This piece closes a servo motor's front end and carries the motor on its machine. Count z rearward from the mounting face, in mm.

- Machine: bore 50 H7, for a pilot 3 high; four M4 screws on a 70 circle at 45°, their 7.6 washers behind a 60 square flange.
- Bearing 35 x 11, from z = 2.7. Shaft seal 22 x 4, from z = -3.
- Retaining plate 50.4 x 3 on the bearing's rear face, with M3 threads on a 40.8 circle at 45°, 165° and 285°, and an ear 5 wide reaching radius 26.2 at 45°. Its screws' heads, 5.5 x 3, bear on soft aluminium washers 6 x 0.5, which keep oil out of the screw holes.
- Motor housing: face at z = 15.5, bore 57 and 4.5 deep, sealed by an O-ring 55 x 1.
- Four M3 screws, heads 5.5 x 3, clamp the motor from the front at (17.5, 27) and every quarter turn.

The shaft brings 196 N across at z = -15, 68 N along and 3.8 N m. Oil splashes it. We need 5,000 a year.

Bearing, seal, pilot and spigot must share one axis, so they belong in one piece. At 5,000 a year I die-cast it in A380 and turn those seats and the faces beside them.

The flange is 6.5 mm thick. Behind it the neck has a flute at each corner, 4.6 mm in radius about the mounting hole, which clears the 7.6 mm washers. The clamping screws' heads sit in notches 4 mm deep, 1 mm below the face.

The bearing seat is 10.75 mm deep, so the 11 mm bearing stands 0.25 mm proud and the plate clamps it, not the casting. A cast notch takes the plate's ear. The plate's screws come from the front, and a ring-shaped recess hides their heads inside the pilot.

Three pockets round the bearing keep the walls even, with 3 mm left between their floors and that recess. The spigot is 56.97 mm; under its O-ring groove the wall is only 0.95 mm.

The model, in CadQuery:

```python
"""Front bracket."""

from math import cos, hypot, radians, sin, tan
import cadquery as cq

FRAME = 60
HALF = FRAME / 2
FLANGE_T, FLANGE_R = 6.5, 3
HOUSING_Z = 15.5
LOBE_R, LOBE_AT = 3, 17.5  # two screw lobes at each corner, with a flute between them
MOUNT_PCD, MOUNT_HOLE = 70, 5.5  # 60 mm servo flange
PILOT_D, PILOT_H = 49.98, 3  # 50 h7 pilot of the 60 mm servo flange
NOTCH_W = 6.2
TIE_SEAT = 4
DRAFT = 1
CORE_DRAFT = 2
STOCK = 0.5  # machining stock on die castings
LEAD_IN = 0.5
CAST_R = 0.6
M3_CLEAR = 3.4
SOCKET_D = 57
SPIGOT_D, SPIGOT_L, SPIGOT_BORE = SOCKET_D - 0.03, 4, 53.6
GROOVE_D, GROOVE_W, GROOVE_AT = 55.5, 1.4, 1.2  # for O-ring 55 x 1
FRONT_BEARING = (15, 35, 11, 21.4)
FRONT_BEARING_Z = 2.7
PLATE_Z = FRONT_BEARING_Z + FRONT_BEARING[2]
PLATE_SEAT_Z = PLATE_Z - 0.25  # the narrowest 6202 (10.88) in the deepest seat still stands proud, so the plate always clamps it
FRONT_SEAT_D = FRONT_BEARING[1] + 0.01
SEAL_D, SEAL_W, SEAL_Z = 22, 4, -PILOT_H  # lip seal 14 x 22 x 4, pressed in and drawn out from the shaft end
RELIEF_D, RELIEF_Z, SHAFT_HOLE_D = 30, FRONT_BEARING_Z - 0.5, 20  # the hole passes the press sleeve that backs the inner ring
SEAL_BOSS_D, PILOT_RECESS_D, PILOT_FLOOR = 27.4, 47.4, 0.5
POCKET_R, POCKET_W, POCKET_SPAN, POCKET_FLOOR = 22.4, 4.6, 92, 3.5
PLATE_D = 50.4
PLATE_PCD = 40.8
PLATE_SEAT_D = PLATE_D + 0.2
PLATE_ANGLES = (45, 165, 285)
EAR_W = 5
EAR_TO = 26.2
EAR_PLAY = 0.1
SPOT_FACE_D = 6.5
SPOT_FACE_Z = 1.2


def polar(r, angle):
    return r * cos(radians(angle)), r * sin(radians(angle))


def slope(length, angle):
    return length * tan(radians(angle))


def quarters(x, y):
    return [(x, y), (-y, x), (-x, -y), (y, -x)]


TIE_SCREWS, COVER_SCREWS = quarters(LOBE_AT, HALF - LOBE_R), quarters(HALF - LOBE_R, LOBE_AT)
MOUNT_HOLES = quarters(*polar(MOUNT_PCD / 2, 45))
PLATE_SCREWS = [polar(PLATE_PCD / 2, a) for a in PLATE_ANGLES]


def level(z):
    return cq.Workplane("XY", origin=(0, 0, z))


def turned(points):
    return cq.Workplane("XZ").polyline(points).close().revolve(360, (0, 0, 0), (0, 1, 0))


def body_outline(z=0):
    """The square body with two lobes and a flute at each corner."""
    (lx, ly), (mx, my) = COVER_SCREWS[0], MOUNT_HOLES[0]
    reach = LOBE_R / hypot(mx - lx, my - ly)
    tx, ty = lx + (mx - lx) * reach, ly + (my - ly) * reach
    flat_ends, first_lobes = quarters(HALF, LOBE_AT), quarters(tx, ty)
    flutes, last_lobes = quarters(ty, tx), quarters(LOBE_AT, HALF)
    outline = level(z).moveTo(HALF, -LOBE_AT)
    for flat, first_lobe, flute, last_lobe in zip(flat_ends, first_lobes, flutes, last_lobes):
        outline = (
            outline.lineTo(*flat)
            .tangentArcPoint(first_lobe, relative=False)
            .tangentArcPoint(flute, relative=False)
            .tangentArcPoint(last_lobe, relative=False)
        )
    return outline.close()


def arc_slot(plane, width):
    """A slot along the pocket's arc, centred on the x axis."""
    inner, outer, end = POCKET_R - width / 2, POCKET_R + width / 2, POCKET_SPAN / 2
    return (
        plane.moveTo(*polar(outer, -end))
        .threePointArc((outer, 0), polar(outer, end))
        .tangentArcPoint(polar(inner, end), relative=False)
        .threePointArc((inner, 0), polar(inner, -end))
        .tangentArcPoint(polar(outer, -end), relative=False)
        .close()
    )


def spigot_profile(face):
    """From the spigot's nose back to the joint face."""
    r, g = SPIGOT_D / 2, GROOVE_D / 2
    seat = [(r, GROOVE_AT + GROOVE_W), (g, GROOVE_AT + GROOVE_W), (g, GROOVE_AT), (r, GROOVE_AT)]
    return [(x, face + z) for x, z in [(r - 0.3, SPIGOT_L), (r, SPIGOT_L - LEAD_IN), *seat, (r, 0)]]


PILOT_PROFILE = [(PILOT_D / 2 - 0.3, -PILOT_H), (PILOT_D / 2, -PILOT_H + LEAD_IN), (PILOT_D / 2, 0)]
FRONT_BORE_PROFILE = [
    (SPIGOT_BORE / 2, HOUSING_Z + SPIGOT_L), (SPIGOT_BORE / 2, HOUSING_Z), (PLATE_SEAT_D / 2 + 0.3, HOUSING_Z),
    (PLATE_SEAT_D / 2, HOUSING_Z - 0.3), (PLATE_SEAT_D / 2, PLATE_SEAT_Z), (FRONT_SEAT_D / 2 + LEAD_IN, PLATE_SEAT_Z),
    (FRONT_SEAT_D / 2, PLATE_SEAT_Z - LEAD_IN), (FRONT_SEAT_D / 2, FRONT_BEARING_Z), (RELIEF_D / 2, FRONT_BEARING_Z),
    (RELIEF_D / 2, RELIEF_Z), (SHAFT_HOLE_D / 2, RELIEF_Z), (SHAFT_HOLE_D / 2, SEAL_Z + SEAL_W)]
SEAL_SEAT_PROFILE = [(SEAL_D / 2 + 0.3, SEAL_Z), (SEAL_D / 2, SEAL_Z + LEAD_IN), (SEAL_D / 2, SEAL_Z + SEAL_W)]

face = HOUSING_Z + STOCK
nose = HOUSING_Z + SPIGOT_L

# flange and body, with the turned pilot and spigot
flange = (
    level(FLANGE_T)
    .placeSketch(cq.Sketch().rect(FRAME, FRAME).vertices().fillet(FLANGE_R))
    .extrude(-FLANGE_T, taper=DRAFT)
)
body = body_outline(FLANGE_T).extrude(HOUSING_Z - FLANGE_T, taper=DRAFT)
spigots = turned([(0, -PILOT_H), *PILOT_PROFILE, *reversed(spigot_profile(HOUSING_Z)), (0, nose)])
bracket = flange.union(body).union(spigots)

# recesses for screw heads, open toward the nearest flat
notch_l, notch_h = NOTCH_W + 4, TIE_SEAT + 1
spread = 2 * slope(notch_h, CORE_DRAFT)
notch = (
    cq.Workplane("XY", origin=(TIE_SCREWS[0][0], TIE_SCREWS[0][1] + 2, TIE_SEAT))
    .slot2D(notch_l, NOTCH_W, 90)
    .workplane(offset=-notch_h)
    .slot2D(notch_l + spread, NOTCH_W + spread, 90)
    .loft(ruled=True)
)
for k in range(4):
    bracket = bracket.cut(notch.rotate((0, 0, 0), (0, 0, 1), 90 * k))

# recess in the pilot for the holding plate's screws
spread = slope(PILOT_H + STOCK + PILOT_FLOOR, 2 * CORE_DRAFT)
recess = turned([
    (SEAL_BOSS_D / 2, PILOT_FLOOR), (SEAL_BOSS_D / 2 - spread, -PILOT_H - STOCK),
    (PILOT_RECESS_D / 2 + spread, -PILOT_H - STOCK), (PILOT_RECESS_D / 2, PILOT_FLOOR)])
bracket = bracket.cut(recess.faces(">Z").edges().fillet(CAST_R))

# notch for the holding plate's ear
ear_notch = (
    cq.Workplane("XY", origin=(EAR_TO + EAR_PLAY - 3.4 / 2, 0, PLATE_SEAT_Z))
    .placeSketch(cq.Sketch().rect(3.4, EAR_W + 2 * EAR_PLAY).vertices().fillet(CAST_R))
    .extrude(nose - PLATE_SEAT_Z, taper=-CORE_DRAFT - 1)
)
bracket = bracket.cut(ear_notch.rotate((0, 0, 0), (0, 0, 1), PLATE_ANGLES[0]))

# the three pockets round the bearing hub
pocket_top = arc_slot(level(face), POCKET_W)
pocket = arc_slot(
    pocket_top.workplane(offset=POCKET_FLOOR - face), POCKET_W - 2 * slope(face - POCKET_FLOOR, CORE_DRAFT)
).loft(ruled=True)
pocket = pocket.faces("<Z").edges().fillet(1)
for angle in PLATE_ANGLES:
    bracket = bracket.cut(pocket.rotate((0, 0, 0), (0, 0, 1), angle + 60))

# the idle lobes are cored out
bracket = bracket.cut(level(face).pushPoints(COVER_SCREWS).circle(M3_CLEAR / 2).extrude(-10, taper=CORE_DRAFT + 1))

# bearing and seal seats
bracket = bracket.cut(turned([(0, nose), *FRONT_BORE_PROFILE, *reversed(SEAL_SEAT_PROFILE), (0, SEAL_Z)]))

# screw holes and spot faces
bracket = (
    bracket.copyWorkplane(level(nose))
    .pushPoints(MOUNT_HOLES)
    .hole(MOUNT_HOLE)
    .pushPoints(TIE_SCREWS + PLATE_SCREWS)
    .hole(M3_CLEAR)
)
spot_faces = level(SPOT_FACE_Z).pushPoints(PLATE_SCREWS).circle(SPOT_FACE_D / 2).extrude(-SPOT_FACE_Z - PILOT_H)

result = bracket.cut(spot_faces)
```
